Behind the fence of a tile cutter, an M5 thumb screw clamps a side gauge, and this knob gives the fingers something comfortable to turn. The screw's head is an upright steel blade, 4 mm thick, 9 mm high and 32 mm long, standing on a 10 mm round collar. The knob must pass the full turning force to the blade and never come off it. The cutter's head slides past overhead, 29 mm above the collar's top. The knob is tightened by thumb and finger with wet, gritty hands. One goes on each cutter, 30,000 a year.

The blade already carries the torque, so the knob only has to cover it with a shape that is kind to the fingers. Polypropylene is cheap, tough and untroubled by water. Moulding it straight over the blade leaves no play and needs no glue or pressing.

Polypropylene doesn't bond to steel, and the slot is open below and at both ends, so with a plain blade only friction would hold the knob against a pull upward or endways. The plastic therefore flows through two 4 mm holes in the blade, 8 mm either side of the screw's axis and 4.5 mm above the collar, and ties the knob's two sides together. To come off, the knob would have to shear both plugs at both faces of the blade, 50 mm² in all. At about 15 MPa that takes some 750 N, far more than fingers can pull. The holes are asked of the screw's designer, since they must be in the blade before the knob is moulded over it.

The knob is 32 mm long, as long as the blade, so the fingers push where the steel backs them. It is 13 mm wide and 13 mm high. That leaves about 4.5 mm of plastic on each side of the blade and 4 mm above it, and the top stays 16 mm below the passing head.

The sides taper 1.5 degrees to leave the mould. The long upper edges are rounded to 5 mm, where the fingers press, and the edges at the ends to 1.5 mm.

CAD program (CadQuery, mm):

```python
"""Clamp knob."""

import cadquery as cq

KNOB_L = 32
KNOB_W = 13
KNOB_H = 13
WING_T = 4
WING_H = 9
HOLE_D = 4
HOLE_Y = 8
HOLE_Z = 4.5


def knob_outside():
    return (
        cq.Workplane("XY")
        .rect(KNOB_W, KNOB_L)
        .extrude(KNOB_H, taper=1.5)
        .faces(">Z")
        .edges("|Y")
        .fillet(5)
        .edges()
        .filter(lambda e: abs(e.Center().y) > KNOB_L / 4 and e.Center().z > 1)
        .fillet(1.5)
    )


# The plastic fills the blade's two holes and locks the knob on
wing = (
    cq.Workplane("XY")
    .box(WING_T, KNOB_L, WING_H, centered=(True, True, False))
    .faces(">X")
    .workplane()
    .pushPoints([(-HOLE_Y, HOLE_Z), (HOLE_Y, HOLE_Z)])
    .hole(HOLE_D)
)

result = knob_outside().cut(wing)
```
